- Balances the moving table of an orbital shaker.
- Datum: crank axis, on the pulley's top face; the crank pin lies 10 mm towards +x.
- To cancel: 1.7 kg of table and 1.4 kg of ware on the 10 mm throw, 31 kg mm in all.
- Fixing face: a pulley 134 mm in diameter, with 4.5 mm holes at (−45, ±25) for M4 × 12 screws from below. The pulley is 5.5 mm thick.
- Room while turning: 85 mm radius, where other cranks' bearing housings pass. A plate moves 14.5 mm above the pulley. The crank's web fills a 16 mm radius, and the housing on its pin reaches x = −9.
- Speed: up to 300 rpm.
- Indoors, 4 to 45 °C.
- 1,500 pieces a year.

The moment must come from a low, wide space, so the weight is dense, flat and as far out as it can go. It is a circle segment cut from 12 mm S235 plate by laser, then drilled, tapped and zinc plated.

Its 82 mm radius leaves 3 mm to the passing housings, and its thickness leaves 2.5 mm under the moving plate. The straight edge at x = −22 clears the crank's web by 6 mm.

The segment's area is about 7,000 mm², so it weighs 7,000 × 12 × 7.85 × 10⁻⁶ = 0.66 kg. Its centre lies 47 mm from the axis, which gives 31 kg mm.

At 300 rpm it pulls outward with 31 N. Two M4 screws hold it, each with 6.5 mm in the tapped plate.

The part in CadQuery (millimetres):

```python
"""Counterweight."""

import math

import cadquery as cq

WEIGHT_R, WEIGHT_IN, WEIGHT_T = 82, 22, 12  # 0.66 kg at 47 balances the 1.7 kg table and 1.4 kg of ware
WEIGHT_SCREWS = [(-45, -25), (-45, 25)]


def weight_blank():
    half_chord = math.sqrt(WEIGHT_R**2 - WEIGHT_IN**2)
    return (
        cq.Workplane("XY")
        .moveTo(-WEIGHT_IN, half_chord)
        .threePointArc((-WEIGHT_R, 0), (-WEIGHT_IN, -half_chord))
        .close()
        .extrude(WEIGHT_T)
        .edges("|Z")
        .fillet(3)
    )


weight = (
    weight_blank()
    .faces(">Z")
    .workplane(origin=(0, 0, 0))
    .pushPoints(WEIGHT_SCREWS)
    .hole(4)  # M4
)

result = weight
```
